- Shares out clamp air at 8 bar on a climbing robot. All connections carry the same pressure.
- Mounts flat on the outside of a 10 mm mast plate, which has two M3 threads 35 mm apart, one above the other. M3 × 25 screws are used throughout the valve gear.
- Connections, all G1/8 with 6 mm studs:
  - three straight tube fittings, 13 mm hexagon, and a ring-pull release valve, 14 mm hexagon, all pointing away from the plate
  - one more tube fitting, pointing sideways toward the mast's web
  - a pressure switch, 17 mm hexagon, pointing down along the plate
- Every hexagon must be free to turn, and tubes are pulled out by hand.
- Outdoors; 3 a year.

Six connections at one pressure need only one long hole with branches, so this is a drilled bar of 6061-T6, 27 × 92 × 22 mm. It has no cross-plugs: the gallery's open end is itself the pressure switch's port.

The switch sets the gallery's height. Its 17 mm hexagon is 9.8 mm from centre to corner, so the axis lies 10 mm above the mast plate and the switch just turns clear. The gallery stops 3.4 mm short of the far end.

The four outward ports stand 22 mm apart, enough for a slim spanner on 14 mm hexagons and for fingers on the collars. Each is drilled only until it breaks into the gallery. The sideways port meets it between the two screws.

The gallery is shifted 2 mm off the middle, away from the screws, which leaves 4.9 mm of metal beside their holes. The screw heads are sunk 4 mm, so M3 × 25 screws reach 7 mm into the mast.

The model, in FreeCAD:

```python
"""Manifold.

z = 0 lies on the mast plate and z points away from it; y points up the mast, x toward its web.
The origin is at mid-height between the two M3 threads, 9 mm from their line on the side away from the web.
"""

import FreeCAD as App
import Part
from FreeCAD import Vector

G18 = 9.73
G18_DRILL = 8.8
VALVE_W = 27
VALVE_L = 44
VALVE_T = 18
VALVE_HOLE_X = 9
VALVE_HOLE_Y = 17.5
MANIFOLD_L, MANIFOLD_T, GALLERY_X, GALLERY_Z, MANIFOLD_PORTS, MANIFOLD_SIDE_PORT = 92, 22, -2, 10, (12, -10, -32, -54), 1
PORT_THREAD = 7.5
METRIC = {3: (0.5, 3.4, 5.5, 2.5, 6.5), 4: (0.7, 4.5, 7, 3, 8), 5: (0.8, 5.5, 8.5, 4, 9.5), 6: (1, 6.6, 10, 5, 11), 8: (1.25, 9, 13, 6, 15), 10: (1.5, 11, 16, 8, 18)}
SUNK = 0.4  # of a cap head under the face
POINT = 0.3  # height of a drill's point, per diameter
BOTH = (-1, 1)
PX = Vector(1, 0, 0)
NY = Vector(0, -1, 0)
PZ = Vector(0, 0, 1)


def spun(*outline):
    """A solid of revolution about z, from (radius, height) corners."""
    points = [Vector(0, -r, z) for r, z in outline]
    return Part.Face(Part.makePolygon(points + points[:1])).revolve(Vector(0, 0, 0), PZ, 360)


def bore(point, way, *outline):
    """The tool for a hole at this point of a face that looks that way; (diameter, depth) corners from its mouth inward."""
    corners = [(d / 2, -depth) for d, depth in outline]
    if corners[-1][0]:
        corners.append((0, corners[-1][1]))
    tool = spun((0, corners[0][1]), *corners)
    tool.Placement = App.Placement(point, App.Rotation(PZ, way))
    return tool


def counterbored(point, way, size, depth, sink=None):
    _, hole, _, _, wide = METRIC[size]
    sink = sink or size + SUNK
    return bore(point, way, (wide, 0), (wide, sink), (hole, sink), (hole, depth))


MANIFOLD_END, MANIFOLD_SIDE = VALVE_L / 2 - MANIFOLD_L, Vector(VALVE_W / 2, MANIFOLD_SIDE_PORT, GALLERY_Z)


def air_port(point, way, deep):
    """A G1/8 port, drilled on to this depth."""
    return bore(point, way, (G18, 0), (G18, PORT_THREAD), (G18_DRILL, PORT_THREAD), (G18_DRILL, deep), (0, deep + POINT * G18_DRILL))


block = Part.makeBox(VALVE_W, MANIFOLD_L, MANIFOLD_T, Vector(-VALVE_W / 2, MANIFOLD_END, 0))
block = block.cut(air_port(Vector(GALLERY_X, MANIFOLD_END, GALLERY_Z), NY, MANIFOLD_PORTS[0] - MANIFOLD_END + 4))
for y in MANIFOLD_PORTS:
    block = block.cut(air_port(Vector(GALLERY_X, y, MANIFOLD_T), PZ, MANIFOLD_T - GALLERY_Z - 2))
block = block.cut(air_port(MANIFOLD_SIDE, PX, VALVE_W / 2 - GALLERY_X - 2))
for s in BOTH:
    block = block.cut(counterbored(Vector(VALVE_HOLE_X, s * VALVE_HOLE_Y, MANIFOLD_T), PZ, 3, MANIFOLD_T, MANIFOLD_T - VALVE_T))

result = block.removeSplitter()
Part.show(result)
```
